A clamping head for laser marking has to stand 15 mm above the bench's table, upright and without rocking. Design what goes between. Positions are from the clamp's axis: x to the right, y to the rear.

- Feet above: a back plate covering x = -87 to 87 and y = 64 to 79, and a side plate covering x = 75 to 87 and y = 27 to 64.
- Screws from under the table: M6 at x = ±62, y = 71.5, and M5 at x = 81, y = 40. They thread into the feet.
- The pump's nest lies between x = -50 and 50. It reaches back to y = 43 when adjusted, at 4 to 16 mm above the table.
- The clamp presses with 402 N on its axis and tries to lift the head's front.
- Ten a year; oil drips.

A plain rectangle under both feet would run into the nest, which reaches y = 43. The riser is therefore an L: a strip 174 x 15 mm under the back plate, with a leg 12 mm wide running forward under the side plate. Both lie flush with the feet above, and the strip stays 21 mm behind the nest.

The clamp's force tips the head about its rear edge with 402 x 79 = 31.8 N·m. The leg matters here, because its M5 screw sits 39 mm from that edge and the M6 screws only 7.5 mm. Working alone, the M5 would carry 815 N.

The head's uprightness depends on two flat, parallel faces, so the piece is milled from aluminium plate in two clampings. The inside corner has a 6 mm radius for the cutter. The holes are plain clearance holes, 6.6 and 5.5 mm, since the threads are in the feet. It is anodised against the oil.

CAD program (FreeCAD, mm):

```python
"""Frame riser. Flush under the marking head's back plate and cheek."""

import math
import FreeCAD as App
import Part
from FreeCAD import Vector

SIDES = (-1, 1)
CLEAR = {3: 3.4, 4: 4.5, 5: 5.5, 6: 6.6, 8: 9}
RAIL_SEAT = 1
GUIDE_H = 24
PLATE_T = 15
RIB_T = 12
MARK_W = 174
SLIDE_FACE, SLIDE_T = 31, 10
BACK_FACE = SLIDE_FACE + SLIDE_T + GUIDE_H - RAIL_SEAT
BACK_REAR = BACK_FACE + PLATE_T
MARK_EDGE_X = (MARK_W - RIB_T) / 2
MARK_FOOT_X = 62
CHEEK_D = 37
CHEEK_SCREW_Y = BACK_FACE - 24


def mirrored(x, y, z):
    return [Vector(s * x, y, z) for s in SIDES]


def drilled(shape, spots, d, depth):
    return shape.cut([Part.makeCylinder(d / 2, depth, spot) for spot in spots])


w, front = MARK_W / 2, BACK_FACE - CHEEK_D
r = 6
inner = w - RIB_T
bend = r * math.sqrt(0.5)

arc_start = Vector(inner - r, BACK_FACE, 0)
arc_mid = Vector(inner - r + bend, BACK_FACE - r + bend, 0)
arc_end = Vector(inner, BACK_FACE - r, 0)
outline = Part.Wire([
    Part.LineSegment(Vector(-w, BACK_FACE, 0), arc_start).toShape(),
    Part.Arc(arc_start, arc_mid, arc_end).toShape(),
    *Part.makePolygon([
        arc_end,
        Vector(inner, front, 0),
        Vector(w, front, 0),
        Vector(w, BACK_REAR, 0),
        Vector(-w, BACK_REAR, 0),
        Vector(-w, BACK_FACE, 0),
    ]).Edges,
])
riser = Part.Face(outline).extrude(Vector(0, 0, PLATE_T))
riser = drilled(riser, mirrored(MARK_FOOT_X, BACK_FACE + PLATE_T / 2, 0), CLEAR[6], PLATE_T)
riser = drilled(riser, [Vector(MARK_EDGE_X, CHEEK_SCREW_Y, 0)], CLEAR[5], PLATE_T)

result = riser
Part.show(result)
```
